- Moving half of a drone arm's fold joint; it also holds the arm tube.
- Datum: x along the arm from the body's face, z up.
- Fixed half: ends at x 79, with a 17.1 mm slot between its upper and lower cheeks from x 59. Two 5 mm hinge dowels stand in the cheeks at x 74, y 10.5; their ends, with 0.5 mm chamfers, are 12.2 mm apart in the slot.
- Lock collar: 38.08 mm bore to x 87, where its lip presses outward-facing metal toward the body.
- Tube: carbon, 30 x 26 mm, from x 87; a 3 mm dowel at x 115, from the +y side, clocks it.
- Folded by 130°, a catch with a 9 mm head, 12.5 mm from the hinge at −105° from x, must hold it.
- Three leads pass through, in a 23 mm rubber plug from x 96.
- Open: 137 N upward at x 410. Folded: 12 N at most 336 mm from the hinge.
- 600 a year.

Open and folded loads take separate paths. Open, a 38 mm face at x 79 bears on the fixed half, and the collar grips the 8 mm land behind it. The hinge holes are 5.1 mm on 5 mm dowels, so they carry nothing then.

Folded, 12 N at 336 mm is 4 N m. The two 2.5 mm ears, 14.5 mm apart, take 280 N each, 29 MPa on the 1.9 mm of dowel that bears in each, behind its chamfer. They fill the slot with 0.05 mm of play on each side. A notch in their rim receives the catch.

The tube is bonded on a 25.7 mm spigot, 45 mm long, with 0.15 mm for adhesive. Its bore is 21 mm, and opens to 23 mm at x 96 to seat the rubber plug. There the bending is 43 N m, and if the adhesive had passed none of it to the tube, the spigot would see 72 MPa. 7075 takes that easily.

The body is turned, then ears and holes are milled. Hard anodising protects the rubbing faces.

CAD program (build123d, mm):

```python
"""Arm knuckle. Butt face, two ears, and the spigot that the tube is bonded on. The catch's head rides under the upper ear's rim, and rises into its notch."""

from math import cos, radians, sin
from build123d import *

LEAD_IN = 0.5
COLLAR_X = 49
COLLAR_L = 42
LAND_D = 38
COLLAR_LIP = 4
HINGE_X = 74
HINGE_Y = 10.5
EYE_R = 5
PIN_D = 5
FOLD = 130
EAR_GAP = 12
EAR_T = 2.5
EAR_R = 10
CATCH_R = 12.5
CATCH_ANGLE = -105
CATCH_HEAD = (9, 1.5)
GRIP_X = (50, 96)
TUBE_D = 30
ARM_WALL = 2
SPIGOT_L = 45
SPIGOT_BORE = 23
KNUCKLE_WAY = 21
BUTT_X, TUBE_X = HINGE_X + EYE_R, COLLAR_X + COLLAR_L - COLLAR_LIP
GLUE_GAP = 0.15
TUBE_PIN = 3
TUBE_PIN_L = 6
TUBE_PIN_X = 115
HIGH = (Align.CENTER, Align.CENTER, Align.MAX)
CUT = Mode.SUBTRACT
Y = Vector(0, 1, 0)
Z = Vector(0, 0, 1)


def facing(origin, normal, x_dir=None):
    """A place whose z is the given normal."""
    return Location(Plane(origin=origin, z_dir=normal, x_dir=x_dir))


def drilled(places, d, depth):
    """Holes that go down each place's z."""
    with Locations(*places):
        Cylinder(d / 2, depth, align=HIGH, mode=CUT)


def half_section(outside, inside=None, along=Axis.Z):
    """What is revolved for a turned piece, from lists of (diameter, place along the axis)."""
    inside = inside or [(0, outside[0][1]), (0, outside[-1][1])]
    points = [(d / 2, 0, s) if along == Axis.Z else (s, 0, d / 2) for d, s in outside + inside[::-1]]
    return Face(Wire.make_polygon(points))


def polar(radius, angle):
    return radius * cos(radians(angle)), radius * sin(radians(angle))


OUTWARD = Rot(0, 90, 0)  # turns z onto x
SPIGOT_D = TUBE_D - 2 * ARM_WALL - 2 * GLUE_GAP
KNUCKLE = [(LAND_D, HINGE_X - EAR_R), (LAND_D, TUBE_X - LEAD_IN), (LAND_D - 2 * LEAD_IN, TUBE_X), (SPIGOT_D, TUBE_X), (SPIGOT_D, TUBE_X + SPIGOT_L - 1), (SPIGOT_D - 1, TUBE_X + SPIGOT_L)]
KNUCKLE_BORES = [(SPIGOT_BORE, GRIP_X[1]), (KNUCKLE_WAY, BUTT_X - 0.5)]
HINGE = Pos(HINGE_X, HINGE_Y, 0)
PIN_HOLE = HINGE * Pos(0, 0, LAND_D / 2)
TUBE_PIN_HOLE = facing((TUBE_PIN_X, TUBE_D / 2, 0), Y)

with BuildSketch(Plane.XY.offset(EAR_GAP / 2)) as ear:
    with Locations(HINGE):
        Circle(EAR_R)
        Rectangle(EYE_R, 2 * EAR_R, align=(Align.MIN, Align.CENTER))
        with Locations(polar(CATCH_R, CATCH_ANGLE - FOLD)):
            Circle(CATCH_HEAD[0] / 2 + 0.1, mode=CUT)
with BuildPart() as knuckle:
    with Locations((BUTT_X, 0, 0)):
        Box(100, 2 * LAND_D, 2 * LAND_D, align=(Align.MIN, Align.CENTER, Align.CENTER))
    extrude(ear.sketch, EAR_T, dir=Z)
    mirror(about=Plane.XY)
    revolve(half_section(KNUCKLE, along=Axis.X), Axis.X, mode=Mode.INTERSECT)
    for d, end in KNUCKLE_BORES:
        drilled([Pos(TUBE_X + SPIGOT_L, 0, 0) * OUTWARD], d, TUBE_X + SPIGOT_L - end)
    drilled([PIN_HOLE], PIN_D + 0.1, LAND_D)
    drilled([TUBE_PIN_HOLE], TUBE_PIN + 0.03, TUBE_PIN_L)

result = knuckle.part
```
